- Levels one corner of a wafer-handling robot. The tool's M8 hold-down bolt passes down through its middle.
- Base plate: aluminium, 20 mm thick, tapped M14 x 1 right through.
- A locknut M14 x 1, 8 mm high and 17 mm across flats, lies on the plate.
- Travel: the foot goes from flush with the plate's underside to at least 6 mm below it.
- The bolt's head, 13 mm across, presses on the top.
- Load: the robot weighs up to 55 kg x 9.81 = 540 N. Allow for all of it on one corner when the arm reaches out, plus the bolt's clamping force.
- Room: at the two rear corners a wall stands 28 mm behind the axis.
- Air: ISO class 3, so nothing may flake.
- Four per robot, 600 a year.

A bolt has to pull down through the same point that the jack pushes up, so this is a hollow screw: M14 x 1 outside, with a 9 mm bore for the M8.

The weakest section is the foot, where the 0.8 mm chamfer leaves a ring of 12.4 over 9 mm, or 57 mm². The robot's 540 N gives 9 MPa there, and each kilonewton of bolt clamping adds about 18 MPa. An M8 bolt of class 8.8 at its usual 25 N m pulls with about 16 kN. That makes some 290 MPa, and annealed 303 yields at about 240, so the foot would be crushed. The bolt must therefore be tightened to 10 N m at most, and the robot's installation sheet has to say so. Its pull is then about 6 kN, which makes about 120 MPa at the foot and is still over ten times the robot's weight.

I turn it from 17 mm hexagon bar in 303 stainless. The flats come with the bar and take the same size of spanner as the locknut. Passivating leaves no coating to flake off the thread.

The shank is 36.5 mm long. Plate and nut take 28 mm, and the thread stops 2 mm short of the head, which leaves 6.5 mm of travel. One turn moves the corner 1 mm. A small countersink, 10.5 mm across, guides the bolt in and still leaves a ring for its head to sit on.

The model, in CadQuery:

```python
"""Jack screw."""

import math
import cadquery as cq

WIDE_EDGE = 0.8
JACK_THREAD = 14
JACK_BORE = 9
JACK_AF = 17
JACK_SHANK = 36.5
JACK_HEAD = 9.5


def chamfered_hexagon(across_flats, z0, z1):
    r, drop = across_flats / 2, across_flats * 0.06
    envelope = (
        cq.Workplane("XZ")
        .polyline([(0, z0), (0.96 * r, z0), (1.17 * r, z0 + drop), (1.17 * r, z1 - drop), (0.96 * r, z1), (0, z1)])
        .close()
        .revolve(360, (0, 0, 0), (0, 1, 0))
    )
    return (
        cq.Workplane("XY", origin=(0, 0, z0))
        .polygon(6, across_flats / math.cos(math.radians(30)))
        .extrude(z1 - z0)
        .intersect(envelope)
    )


def make_jack_screw():
    """Hollow levelling screw; the tool's M8 hold-down bolt passes through it."""
    return (
        cq.Workplane("XY")
        .circle(JACK_THREAD / 2)
        .extrude(JACK_SHANK)
        .faces("<Z")
        .edges()
        .chamfer(WIDE_EDGE)
        .union(chamfered_hexagon(JACK_AF, JACK_SHANK, JACK_SHANK + JACK_HEAD))
        .faces(">Z")
        .workplane(origin=(0, 0, JACK_SHANK + JACK_HEAD))
        .cskHole(JACK_BORE, JACK_BORE + 1.5, 90)
    )


result = make_jack_screw()
```
